This is the lower cover on the left rear of a floor robot, over its drive wheel; we need 1,500 a year. Dimensions in mm: back from the bumper, out from the centre plane, up from the floor.

A front skirt meets it 390 back, where the body is 294 out; the body narrows to about 118 out at 828 back. Upper covers start at height 242. The wheel, 150 across, is centred 528 back and 75 up; its tyre reaches 284 out and its hub 292. Stay within 315.

Fixings: two M4 threads 414 back, at heights 130 and 210, in a bracket whose face is 286 out, with soft 4.5 washers; and a steel bar whose front face is 791 back, with a 4.5 hole for an M4 screw and nut, 112 out at height 219.

A squeegee swings beneath the rear: keep above 105, rising to 140 at 724 back and 200 at 803 back. Expect splashes and knocks.

A thin, curved shell at this volume is an injection moulding in ABS, 3.5 mm thick, drawn sideways.

The body line alone would foul the wheel, so the skirt bulges into an arch 307.5 mm out. Its inner face at 304 mm clears the hub by 12 mm. The arch is a cone, 82 mm in radius at its face and widening inward at about 26°, so it leaves the mould freely; its foot is blended at 20 mm.

The lower edge runs at 110 mm and climbs toward the rear, above the squeegee's space. The top ends at 235 mm, 7 mm below the covers. At the front a 1.5 mm joint is shared with the other skirt.

Two spot faces, 18 mm across, seat the front screws square on the curved wall. At the rear a tab lies ahead of the bar. It tapers from 3.0 to 2.3 mm, thinner than the wall. Its hole runs across the mould's pull, so it is drilled.

The model, in FreeCAD:

```python
"""Left skirt."""

import math
import FreeCAD as App
import Part
from FreeCAD import Vector

X, Y, Z = Vector(1, 0, 0), Vector(0, 1, 0), Vector(0, 0, 1)
WALL = 3
SEAM = 1.5
CORNER_R = WALL / 2
SKIRT_LOW = 80
SKIRT_STEP = 110
SKIRT_TOP = 235
FLOOR = 242
BASE_PLAN = (SKIRT_LOW, 10, 838, ((20, 126), (70, 198), (133, 245), (238, 281), (390, 294), (499, 286), (612, 256), (708, 208), (828, 118)))
LOW_PLAN = (FLOOR, 24, 798, ((34, 120), (80, 191), (140, 239), (240, 278), (390, 294), (499, 286), (609, 256), (697, 212), (794, 128)))
SKIRT = (BASE_PLAN, LOW_PLAN)
SKIRT_JOINT = 390
SKIRT_SCREWS = [(x, z) for x in (367, 414) for z in (130, 210)]
SPOT_D, SPOT_Y = 18, 292.5  # spot faces of the skirt screws
ARCH_Y, ARCH_R, ARCH_BLEND, ARCH_FOOT_R = 307.5, 82, 118, 20
AXLE_X, WHEEL_R = 528, 75


def outline(y, *corners):
    """A closed wire at y through corners (x, z) or (x, z, radius)."""
    pts, ends = [Vector(c[0], y, c[1]) for c in corners], []
    for k, c in enumerate(corners):
        if len(c) < 3:
            ends.append((pts[k],))
            continue
        a = (pts[k - 1] - pts[k]).normalize()
        b = (pts[(k + 1) % len(pts)] - pts[k]).normalize()
        r, half = c[2], a.getAngle(b) / 2
        ends.append((pts[k] + a * (r / math.tan(half)),
                     pts[k] + (a + b).normalize() * (r / math.sin(half) - r),
                     pts[k] + b * (r / math.tan(half))))
    edges = []
    for this, following in zip(ends, ends[1:] + ends[:1]):
        if len(this) > 1:
            edges.append(Part.Arc(*this).toShape())
        edges.append(Part.LineSegment(this[-1], following[0]).toShape())
    return Part.Wire(edges)


def pad(y, u, v, w, h):
    """A rectangle at y about (u, v)."""
    return outline(y, *[(u + i * w / 2, v + j * h / 2) for i, j in ((-1, -1), (1, -1), (1, 1), (-1, 1))])


def spline(pts, steps):
    curve = Part.BSplineCurve()
    curve.interpolate(Points=pts, Parameters=steps)
    return curve.toShape()


def flank(plans, z, inset=0):
    """The right side's points at height z, inset along the wall's normal, their parameters, and the x of nose and tail."""
    low, high = plans
    f, rise = (z - low[0]) / (high[0] - low[0]), high[0] - low[0]
    steps = [0.0]
    for p, q in zip(low[3], low[3][1:]):
        steps.append(steps[-1] + math.dist(p, q))
    leans = [Vector(q[0] - p[0], q[1] - p[1], 0) for p, q in zip(low[3], high[3])]
    pts = [Vector(p[0], p[1], z) + lean * f for p, lean in zip(low[3], leans)]
    curve = spline(pts, steps)
    inward = [curve.tangentAt(s).cross(Z).normalize() for s in steps]
    pts = [p + n * (inset * math.hypot(1, lean.dot(n) / rise)) for p, n, lean in zip(pts, inward, leans)]
    nose, tail = [low[i] + (high[i] - low[i]) * f + way * inset * math.hypot(1, (high[i] - low[i]) / rise)
                  for i, way in ((1, 1), (2, -1))]
    return pts, steps, nose, tail


def hull(plans, inset, z0, z1):
    wires = []
    for z in (z0, z1):
        pts, steps, nose, tail = flank(plans, z, inset)
        mirrored = [Vector(p.x, -p.y, p.z) for p in pts]
        right, left = spline(pts, steps), spline(mirrored, steps)
        wires.append(Part.Wire([
            Part.Arc(mirrored[0], Vector(nose, 0, z), pts[0]).toShape(),
            right,
            Part.Arc(pts[-1], Vector(tail, 0, z), mirrored[-1]).toShape(),
            left,
        ]))
    return Part.makeLoft(wires, True, True)


def skirt(inset, plans=SKIRT):
    return hull(plans, inset, SKIRT_LOW - 40 + inset, FLOOR + 40 - inset)


def rear_skirt_form(inset):
    top = ARCH_Y - inset
    arch = Part.makeCone(ARCH_BLEND - inset * 0.65, ARCH_R - inset * 0.65, 75, Vector(AXLE_X, top - 75, WHEEL_R), Y)
    form = skirt(inset).fuse(arch).Solids[0]
    foot = [e for e in form.Edges if e.CenterOfMass.y > 200 and SKIRT_STEP < e.CenterOfMass.z < FLOOR]
    return form.makeFillet(ARCH_FOOT_R + inset, foot)


REAR_BAR_X, REAR_BAR_Y, REAR_BAR_Z = 794, 128, 219

start = SKIRT_JOINT + SEAM / 2
hollow = rear_skirt_form(WALL + 0.5)
rim = [e for e in hollow.Edges if abs(e.CenterOfMass.y - ARCH_Y + WALL + 0.5) < 0.01]
hollow = hollow.makeFillet(CORNER_R, rim)  # rounded inside the wheel's arch
part = rear_skirt_form(0).cut(hollow)

bounds = [outline(y, (start + k, SKIRT_STEP + k), (614, SKIRT_STEP + k, 60), (724, 146 + k, 120),
                  (803 - k, 212 + k), (REAR_BAR_X + 2 - k, SKIRT_TOP - k), (start + k, SKIRT_TOP - k))
          for y, k in ((REAR_BAR_Y + 4, 2.1), (320, -0.4))]
part = part.common(Part.makeLoft(bounds, True, True))

# tab ahead of the rear bar
tab = Part.makeLoft([pad(y, REAR_BAR_X - 4.5, REAR_BAR_Z, t, 11 + t)
                     for y, t in ((REAR_BAR_Y - 26, 2.3), (REAR_BAR_Y + 14, 3.2))], True, True)
part = part.fuse(tab.common(skirt(1))).removeSplitter()

holes = [Part.makeCylinder(4.5 / 2, 12.5, Vector(REAR_BAR_X - 3 - 12, REAR_BAR_Y - 16, REAR_BAR_Z), X)]
for x, z in SKIRT_SCREWS:
    if x > SKIRT_JOINT:
        holes.append(Part.makeCylinder(5.5 / 2, 10, Vector(x, SPOT_Y - 6, z), Y))
        holes.append(Part.makeCylinder(SPOT_D / 2, 4, Vector(x, SPOT_Y, z), Y))
for hole in holes:
    part = part.cut(hole)

result = part.removeSplitter().mirror(Vector(0, 0, 0), Y)
Part.show(result)
```
